The hatch covers of our survey boat are 2.5 mm aluminium sheet with few screws, and a sponge gasket pushes up all round their edge. Left alone they would bow and leak between the screws. This part stiffens a cover along one long edge and also centres it in the opening. We use 450 a year, in damp, salty air.

Measure from the middle of the cover's edge, inwards and along. The opening's edge lies 22 mm in and is straight enough for a part up to 255 mm long. Three M4 studs, 10 mm long, point down from the cover 36 mm in, at 0 and ±117 mm along. Each has a welded foot 5.5 mm across and 0.8 mm high, and takes an M4 flange nut 10 mm across. There are 25 mm of free depth below the cover.

Stiffness for little weight, at 450 a year, points to stock angle: 20 x 20 x 2 mm in 6063, sawn to 250 mm, drilled and anodised. No tool is needed.

The upright leg does the work. The section has a second moment of about 2,900 mm⁴, against 26 mm⁴ for a 20 mm strip of the cover, so it spreads the pull of the screws along the edge.

The flat leg has three holes at 0 and ±117 mm, 12 mm from the angle's corner. That puts the upright leg 24 mm inside the cover's edge, 2 mm clear of the opening, where it guides the cover into place. The holes are 6 mm instead of the usual 4.5 mm for M4, because they must pass over the studs' 5.5 mm feet for the angle to lie flat.

The part in FreeCAD (millimetres):

```python
"""Long rib: x runs along it from its middle, y inwards from its corner, 24 mm inside the cover's edge, and z down from the cover."""

import FreeCAD as App
import Part
from FreeCAD import Vector

RIB_LEG = 20
RIB_T = 2
RIB_STUD_IN = 12
RIBS = {"Long rib": (250, (-117, 0, 117)), "Short rib": (120, (-52, 52))}  # length, and the studs along it
WELD_STUD_HOLE = 6


def rib(length, studs):
    corner = Vector(-length / 2, 0, 0)
    angle = Part.makeBox(length, RIB_LEG, RIB_T, corner)
    angle = angle.fuse(Part.makeBox(length, RIB_T, RIB_LEG, corner)).removeSplitter()
    holes = [Part.makeCylinder(WELD_STUD_HOLE / 2, RIB_T + 2, Vector(x, RIB_STUD_IN, -1)) for x in studs]
    return angle.cut(holes)


result = rib(*RIBS["Long rib"])
Part.show(result)
```
